Underneath a robot arm's base is a round opening, 156 mm across, through which the arm is bolted together. A 2 mm aluminium plate, 180 mm across, closes it. We need the seal for this joint, 400 a year.

From the opening's axis: the casting has a milled step from 156 to 165 mm diameter, 1 mm deep, and outside it a flat on which the plate rests. Four screws on a 172 mm circle hold the plate there, about 135 mm of arc apart. Such a thin plate bows easily between them. Their holes are drilled right up to the base's hollow inside, so the screws go in with thread locker, which also seals the threads.

Water that runs down the stand and dust from the workshop must stay out, to IP54. The seal is laid in with the arm upright or on its side.

Between screws 135 mm apart a 2 mm plate gives way, so the seal must push lightly and still follow a small bow. Solid rubber or an O-ring would push too hard. Closed-cell silicone foam, 1.5 mm thick, is squeezed to 1 mm in the step and has half a millimetre to spring back where the plate lifts.

I cut it as one ring, 156 mm inside and 164.4 outside. A strip bent round and butted would waste less sheet, but its joint is a place to leak. The band is 4.2 mm wide in a step of 4.5, so it goes in without being stretched and stays clear of the flat where plate and casting meet. Its shape doesn't hold it there, though: the step faces down when the arm is upright and sideways when it lies, and a loose ring, 0.6 mm smaller across than the step, would fall out before the plate is on. So I order the foam with one self-adhesive face, which is stuck to the bottom of the step. The step must be wiped free of oil first. The face toward the plate is plain, so the plate comes off again without tearing the ring. The screws lie outside the step, so the ring has no holes.

The model, in FreeCAD:

```python
"""Floor plate gasket."""

import FreeCAD as App
import Part
from FreeCAD import Vector

GASKET = 1.5  # free height of the foam; its face at z = 0 is self-adhesive
REBATE = 4.5  # round each opening of the base, for its gasket
FLOOR = dict(d=180, mouth=156, pcd=172, deep=5.5, thick=2, ring=14)


def ring(outer_d, inner_d, z0, z1):
    outer = Part.makeCylinder(outer_d / 2, z1 - z0, Vector(0, 0, z0))
    inner = Part.makeCylinder(inner_d / 2, z1 - z0, Vector(0, 0, z0))
    return outer.cut(inner)


gasket = ring(FLOOR["mouth"] + 2 * (REBATE - 0.3), FLOOR["mouth"], 0, GASKET)

result = gasket
Part.show(result)
```
